This arm passes a servo's motion to the control rods of a model aircraft, boat or car. The shaft that carries it has a 25-tooth spline, 4.86 mm across and 3.2 mm long, and an M2 thread in its end; the screw has a 3.5 mm head, 0.6 mm high, over a step 2.6 mm across and 0.8 mm long, and a flat boss of the case lies 3.3 mm below the shaft's end. Rods with ends for 2 mm holes act at 10, 15 or 20 mm from the axis and may leave on any of four sides, with up to 0.36 N m in damp air, and the builder must be able to set neutral within 3° by refitting; 20,000 are needed a year.

Rods on any side call for four arms, and these also solve the trim. 90° is 6.25 spline teeth, so changing arms shifts neutral by 3.6°, which sets it within 1.8°.

Acetal suits pivoting rod ends and damp air, and moulding forms the splined socket directly. The socket grips 3 mm of the shaft and ends 0.3 mm above the case. At 0.36 N m the flanks carry about 156 N on 15 mm², or about 10 N/mm², which is low for acetal. The hub leaves about 1.7 mm of wall around the socket.

Over the shaft's end lies a web of 0.8 mm, as thick as the screw's step is long. The screw therefore tightens on the shaft, and its head keeps the horn on without crushing it. The arms are 2.5 mm thick and reach 25 mm, 5 mm past the outer holes.

CAD program (CadQuery, mm):

```python
"""Horn. Its origin lies at the mouth of its socket."""

from math import acos, cos, pi, radians, sin, tan
import cadquery as cq

SHAFT_TOP = 15.3
SPLINE = dict(teeth=25, module=0.18, shift=0, addendum=1, backlash=0, angle=30)
HORN_ANGLE = 42  # the arms against the case, at neutral
HORN_TOP, HORN_T, HORN_EDGE = 19, 2.5, 0.4
ARM_L, ARM_TIP_R, ARM_TAPER, ARM_FILLET = 25, 5.4, 2, 1.5
LINK_RADII, LINK_D = (10, 15, 20), 2
RECESS_D, RECESS_DEPTH, RECESS_R, HORN_HOLE_D = 7.3, 1.5, 0.3, 3.6
HORN_HUB_D, SOCKET_DEPTH, SOCKET_TIP_D = 8.4, 3, 4.35
SOCKET = dict(SPLINE, shift=-0.03, addendum=1.2)  # snug on the flanks and clear of the tips: about 20 N pushes it on
HORN_WEB, HORN_SCREW_CLEAR = 0.8, 2.7
HORN_Z = SHAFT_TOP - SOCKET_DEPTH


def level(z):
    return cq.Workplane("XY", origin=(0, 0, z))


def toothed(z, inner_d, turn, teeth, module, shift, addendum, backlash, angle):
    """Involute outline with a tooth on +x; the flanks are arcs through three points of the involute. Roots are flat at inner_d."""
    base = module * teeth / 2 * cos(radians(angle))
    tip, root = module * (teeth + 2 * addendum + 2 * shift) / 2, inner_d / 2
    thick = module * (pi / 2 + 2 * shift * tan(radians(angle))) - backlash
    involute = lambda a: tan(a) - a
    half = lambda r: thick / (module * teeth) + involute(radians(angle)) - involute(acos(min(base / r, 1)))
    pitch = 2 * pi / teeth
    at = lambda r, side, by: (r * cos(by + side * half(r)), r * sin(by + side * half(r)))
    middle = 0.55 * root + 0.45 * tip
    plan = level(z).moveTo(*at(root, -1, radians(turn)))
    for k in range(teeth):
        by = radians(turn) + k * pitch
        plan = (
            plan.threePointArc(at(middle, -1, by), at(tip, -1, by))
            .threePointArc(at(tip, 0, by), at(tip, 1, by))
            .threePointArc(at(middle, 1, by), at(root, 1, by))
            .lineTo(*at(root, -1, by + pitch))
        )
    return plan.close()


def sunk(hole_d, size):
    """The cone of a lead-in at a hole's mouth."""
    return cq.Solid.makeCone(hole_d / 2 + size, hole_d / 2, size)


top = HORN_TOP - HORN_Z

# one arm's tip, and the corner where its side meets the next arm
taper = radians(ARM_TAPER)
tip_x = ARM_L - ARM_TIP_R + ARM_TIP_R * sin(taper)
tip_y = ARM_TIP_R * cos(taper)
root = tip_y + tip_x * tan(taper)
corner = root / (1 + tan(taper))
reach = ARM_FILLET / tan(pi / 4 + taper)  # from the corner to the ends of its fillet
far, near = corner + reach * cos(taper), corner - reach * sin(taper)

cross = level(top - HORN_T).moveTo(far, -near)
for c, s in ((1, 0), (0, 1), (-1, 0), (0, -1)):
    spin = lambda x, y: (c * x - s * y, s * x + c * y)
    cross = (
        cross.lineTo(*spin(tip_x, -tip_y))
        .threePointArc(spin(ARM_L, 0), spin(tip_x, tip_y))
        .lineTo(*spin(far, near))
        .tangentArcPoint(spin(near, far), relative=False)
    )

horn = cross.close().extrude(HORN_T, taper=1).faces(">Z").edges().fillet(HORN_EDGE)
horn = horn.union(level(top - HORN_T).circle(HORN_HUB_D / 2).extrude(HORN_T - top, taper=1))
for r in LINK_RADII:
    horn = horn.cut(level(top).polarArray(r, 0, 360, 4).circle(LINK_D / 2).extrude(-HORN_T))

recess_rims = cq.selectors.BoxSelector((-1, -1, top - RECESS_DEPTH - 0.1), (1, 1, top + 0.1))
horn = (
    horn.cut(level(top).circle(RECESS_D / 2).extrude(-RECESS_DEPTH, taper=3))
    .edges(recess_rims)
    .fillet(RECESS_R)
    .cut(level(SOCKET_DEPTH + HORN_WEB).circle(HORN_HOLE_D / 2).extrude(top))
    .cut(level(0).circle(HORN_SCREW_CLEAR / 2).extrude(top))
)
# the socket grips the flanks of the spline
horn = horn.cut(toothed(0, SOCKET_TIP_D, -HORN_ANGLE, **SOCKET).extrude(SOCKET_DEPTH))
horn = horn.cut(cq.Workplane(obj=sunk(SOCKET_TIP_D - 0.2, size=0.5)))

result = horn
```
